- Closes the valve chamber of a hand-held vacuum wand, guides its button and forms the upper valve seat.
- Datum: the flat top of the handle's valve head; heights run up.
- Port in the handle: M7 x 0.5, tapped 4.7 mm deep. Its top 1.3 mm is opened to 7.8 mm for a 6 x 1 O-ring.
- Button stem: 3.7 to 3.85 mm, stroke 1.5 mm, pushed off-centre by a thumb. Room air must pass along it.
- The stem's 2.5 x 1.5 O-ring rests against this piece with its centre at −3.9 mm, under 4.8 N of spring force.
- The button's hollow head, 7.7 mm inside, comes down to 1.55 mm at its rim and 4.15 mm at its roof.
- The valve is taken out for cleaning with a thin spanner.
- Runs dry, in a cleanroom; 3,000 a year.

The seat, the guide bore and the thread must share one axis, or the O-ring seals on one side only. So I turn the plug from acetal bar and cut all three in one chucking. Acetal also lets the stem slide dry.

The shank is 3.8 mm long, ending in a 90° cone that opens to 5.5 mm. The stem's ring wedges into it, which both seals and keeps the button from coming out. The O-ring for the port lies in the thread's relief, under a 9.4 mm flange.

A thumb pushes off-centre, so the 4 mm guide should be long. The shank alone is too short, and I carry the bore up through a 7 mm sleeve, 3.6 mm above the handle, inside the button's hollow head. That gives about 6.7 mm of guide and still leaves 0.55 mm under the pressed button's roof and rim. Two flats 6 mm apart on the sleeve take the spanner, in the gap below the raised button.

The model, in FreeCAD:

```python
"""Guide plug."""

import math

import FreeCAD as App
import Part
from FreeCAD import Vector

CORD = 1.5
HEAD_TOP = 5.5
PLUG_THREAD = 7
PLUG_PITCH = 0.5
PLUG_RELIEF_D = 6.2
PLUG_GLAND_L = 1.3
FLANGE_D, FLANGE_H = 9.4, 1
GUIDE_D, SLEEVE_D, SLEEVE_AF, SLEEVE_TOP = 4, 7, 6, 3.6  # the guide reaches up into the button, and has spanner flats
VALVE_RING_D = 2.5
STROKE = 1.5
SEAT_D = 5.5  # both seats are 90 degree cones; the upper one wedges the ring into its groove, which keeps the button in
SQUEEZE = 0.15  # of the 60 Shore A ring in each seat
RING_PROUD = (CORD / 2 - SQUEEZE) * math.sqrt(2) - (SEAT_D - VALVE_RING_D - CORD) / 2
RING_Z = STROKE + RING_PROUD
PLUG_L = HEAD_TOP - RING_Z - RING_PROUD


def half_profile(steps):
    """The face between an axis and a list of (diameter, place along the axis), to be revolved."""
    points = [(0, steps[0][1]), *[(d / 2, at) for d, at in steps], (0, steps[-1][1])]
    points.append(points[0])
    return Part.Face(Part.makePolygon([Vector(x, 0, z) for x, z in points]))


def thread_steps(d, pitch, length, relief_d, relief_l):
    """A male thread with its chamfer and relief, from its end down to the shoulder at 0."""
    return [(d - 1.4 * pitch, length), (d, length - 0.7 * pitch), (d, relief_l), (relief_d, relief_l), (relief_d, 0)]


PLUG_SHANK = thread_steps(PLUG_THREAD, PLUG_PITCH, PLUG_L, PLUG_RELIEF_D, PLUG_GLAND_L)

profile = half_profile([*[(d, -z) for d, z in PLUG_SHANK], (FLANGE_D, 0), (FLANGE_D, FLANGE_H)])
plug = profile.revolve(Vector(0, 0, 0), Vector(0, 0, 1), 360)

sleeve = Part.makeCylinder(SLEEVE_D / 2, SLEEVE_TOP)
flats = Part.makeBox(SLEEVE_AF, FLANGE_D, SLEEVE_TOP, Vector(-SLEEVE_AF / 2, -FLANGE_D / 2, 0))
plug = plug.fuse(sleeve.common(flats)).removeSplitter()

end = Vector(0, 0, -PLUG_L)
bore = Part.makeCylinder(GUIDE_D / 2, PLUG_L + SLEEVE_TOP + 1, end)
seat = Part.makeCone(SEAT_D / 2, GUIDE_D / 2, (SEAT_D - GUIDE_D) / 2, end)
plug = plug.cut(bore).cut(seat).removeSplitter()

result = plug
Part.show(result)
```
